Vapour leaves a vacuum instrument through this fitting in its rear panel. Inside, it joins a rubber hose of 10 mm bore and 15 mm outside diameter. Outside, the customer pushes on a rubber vacuum hose of 12 mm bore, at least 20 mm far, and clamps it.

Datum is the panel's inner face. The panel is 1.5 mm steel with a 14.3 mm hole. Against that face lie two cabinet flanges, 1.5 mm thick, with an 18 mm gap between them centred on the hole. A thin M14 × 1 nut, 2.5 mm thick, is to hold the fitting from outside.

Pushing the hose on takes up to 50 N, and users also pull and twist it; neither may strain the inner hose. The vapour carries water, ethanol and acid. Plan for 1,000 a year.

The hose forces must end in the panel, so the tube is a bulkhead fitting. A hexagon bears on the inner face and takes a pull; the nut outside takes the push. The hexagon is 17 mm across flats and lies in the 18 mm gap. It can turn only a few degrees before its corners meet the flanges, so no spanner is needed inside.

The material is PVDF, which withstands water, ethanol and acid. Hard-anodised aluminium 6061-T6 would fail against the acid: the oxide dissolves below about pH 4, and the bare metal then corrodes. The tube is turned from 20 mm round bar, and the flats are milled. A sideways pull of 50 N at the tip, 36 mm from the panel, puts about 10 MPa on the 12.6 mm neck, a fifth of PVDF's yield stress. The nut is tightened to only 1 N m, which adds about 4 MPa.

The outer end is a plain 12.7 mm cylinder, nearly 28 mm long beyond the thread, with a tapered tip. It stretches the 12 mm hose by 6%, and the clamp does the rest. The inner end is 20 mm long with one barb of 11.5 mm for the 10 mm hose. A 7.5 mm bore runs through and leaves 1.25 mm of wall behind the barb.

CAD program (CadQuery, mm):

```python
"""Hose tube, turned from PVDF. z = 0 is its inner end and +z points out of the cabinet; the panel's inner face lies at z = 25."""

import math

import cadquery as cq

T = 1.5  # the panel's thickness
TUBE_D, TUBE_BORE, TUBE_OUT = 12.7, 7.5, 37.5  # the pump's hose is pushed on and clamped
TUBE_THREAD, TUBE_HEX = (14, 1), (17, 5)  # bulkhead: the hexagon lies in the gap of the cover's flange
HOSE, BARB_L, BARB_CREST = (10, 15), 20, (5.75, 6.5)  # from the chamber to the hose tube

BARB = [(HOSE[0] / 2 - 0.4, 0), (BARB_CREST[0], BARB_CREST[1] - 0.5), BARB_CREST, (HOSE[0] / 2, BARB_CREST[1]), (HOSE[0] / 2, BARB_L)]
TUBE_SEAT = BARB_L + TUBE_HEX[1]
TUBE_L, TUBE_RELIEF, TUBE_THREAD_END = TUBE_SEAT + TUBE_OUT, (6.3, TUBE_SEAT + T), TUBE_SEAT + 7
TUBE_END = [(TUBE_THREAD[0] / 2, TUBE_THREAD_END), (TUBE_D / 2, TUBE_THREAD_END + 0.7), (TUBE_D / 2, TUBE_L - 2), (TUBE_D / 2 - 0.8, TUBE_L)]

hexagon = (
    cq.Workplane("XY")
    .workplane(offset=BARB_L)
    .polygon(6, TUBE_HEX[0] / math.cos(math.pi / 6))
    .extrude(TUBE_HEX[1])
)

tube = (
    cq.Workplane("XZ")
    .polyline([(0, 0), *BARB, (TUBE_RELIEF[0], BARB_L), TUBE_RELIEF, (TUBE_THREAD[0] / 2, TUBE_RELIEF[1]), *TUBE_END, (0, TUBE_L)])
    .close()
    .revolve(360, (0, 0), (0, 1))
    .union(hexagon)
    .faces(">Z")
    .workplane()
    .hole(TUBE_BORE)
)

result = tube
```
